A hard plastic shell sits over the wearer's forearm and needs something soft between it and the skin. It belongs to a prosthetic hand worn all day, so expect sweat, and a new one whenever the old one is dirty. The first fit-out is 30 a year.

Measure from the wrist axis toward the elbow. The shell's inside is an arch with a flat crown, 24 mm wide at 21 mm and 36 mm wide at 101 mm, where the shell's top ends. On both sides the crown runs into a shoulder of 20.5 mm radius. A strap slot, 3.2 mm wide, lies along each shoulder, 24 degrees above the horizontal through the shoulder's centre; it must stay open.

A hard effort of 3 N m at the wrist presses the front half of the shell's top and the strap under its rear half on the arm, or the other way round. These forces lie about 40 mm apart, so each is about 75 N. There is room for about 5 mm between shell and arm.

Skin, sweat and frequent changes call for a cheap soft sheet that peels off. I use self-adhesive PE foam, 3 mm thick, cut with a knife round a template. That also suits a new size for each wearer.

The piece is 80 mm long and covers the crown from 21 mm behind the wrist to the shell's rear edge. On each side it wraps 45 degrees round the shoulder and ends about 5 mm above the strap slot, so the strap runs free.

Because the shell widens toward the elbow, the flat piece is about 55 mm wide at the front and 68 mm at the rear. It bends in one direction only at each shoulder, so it lies without folds.

If 75 N rests on half its length, about 60 × 40 mm, the pressure is 31 kPa.

The part in build123d (millimetres):

```python
"""Gauntlet liner."""

import math
from build123d import *

EAR_T = 5
EAR_GAP = 0.5
WRIST_HALF = 40.5
CUFF_HALF = WRIST_HALF - EAR_T - EAR_GAP
CUFF_START = 11
CUFF_L = 112
CUFF_FLARE, CUFF_RISE, DECK_Z = 4.5, 3.5, 20
CUFF_R = 24
CUFF_WALL = 3.5
FOAM_T = 3
LINER_X, LINER_W, LINER_WRAP = 21, 80, 45
SIDES = (-1, 1)


def tan(degrees):
    return math.tan(math.radians(degrees))


def polar(radius, degrees):
    return Vector(radius, 0).rotate(Axis.Z, degrees)


def shoulder(x):
    """(y, z) of the centre of the gauntlet's rounded shoulder."""
    return Vector(CUFF_HALF + (x - CUFF_START) * tan(CUFF_FLARE) - CUFF_R, DECK_Z + x * tan(CUFF_RISE) - CUFF_R)


def facet(centre, side, at, heading):
    """A plane along the limb. In each section it passes through centre(x) + at, in the direction heading."""
    a, b = (Vector(x, side * (centre(x) + at).X, (centre(x) + at).Y) for x in (0, CUFF_L))
    along = Vector(0, side * polar(1, heading).X, polar(1, heading).Y)
    return Plane(a, z_dir=(b - a).cross(along) * side)


def drape(first, bends, tail, side, x, width):
    """Lays half of a straight strip from the middle of the facet first over bends [(radius, next facet)]; its two edges run on by tail.
    Gives its flats and bends in turn, each as lines across it: (front edge, rear edge, normal)."""
    normal, ahead = first.z_dir, Vector(0, side, 0)
    front = first.intersect(Axis((x, 0, 0), (0, 0, 1)))
    line, stretches = (front, front + ahead.cross(normal) * side * width, normal), []
    for radius, plane in bends:
        axis, angle = normal.cross(plane.z_dir).normalized(), normal.get_angle(plane.z_dir)
        inward = normal * math.copysign(radius, axis.cross(ahead).dot(normal))
        rise = inward.dot(normal - plane.z_dir)
        edges = [p + ahead * ((rise - (p - plane.origin).dot(plane.z_dir)) / ahead.dot(plane.z_dir)) for p in line[:2]]
        drift = axis * (radius * math.radians(angle) * ahead.dot(axis) / ahead.cross(axis).length)
        turn = lambda v, share: v.rotate(Axis((0, 0, 0), axis), angle * share)
        bend = [(*[p + inward - turn(inward, k / 4) + drift * (k / 4) for p in edges], turn(normal, k / 4)) for k in range(5)]
        stretches += [[line, bend[0]], bend]
        line, normal, ahead = bend[-1], plane.z_dir, turn(ahead, 1)
    return [*stretches, [line, (line[0] + ahead * tail[0], line[1] + ahead * tail[1], normal)]]


def lining(centre, radius, wrap, x, width, thickness):
    """Foam under the crown of an arch, and wrap degrees round both shoulders."""
    r = radius - thickness / 2
    return [drape(facet(centre, side, polar(r, 90), 0), [(r, facet(centre, side, polar(r, 90 - wrap), -wrap))], (1, 1), side, x, width) for side in SIDES]


def liner_halves():
    return lining(shoulder, CUFF_R - CUFF_WALL, LINER_WRAP, LINER_X, LINER_W, FOAM_T)


halves = liner_halves()
thickness = FOAM_T

def corners(front, rear, normal):
    up = normal * thickness / 2
    return [front - up, rear - up, rear + up, front + up]

skin = [Face(Wire.make_polygon(corners(*half[-1][-1]))) for half in halves]
for stretch in halves[0] + halves[1]:
    rails = list(zip(*[corners(*line) for line in stretch]))
    for a, b in zip(rails, rails[1:] + rails[:1]):
        skin.append(Face(Wire.make_polygon(a + b[::-1])) if len(a) == 2 else Face.make_surface_from_curves(Edge.make_spline(a), Edge.make_spline(b)))
with BuildPart() as band:
    add(Solid(Shell(skin)))

result = band.part
```
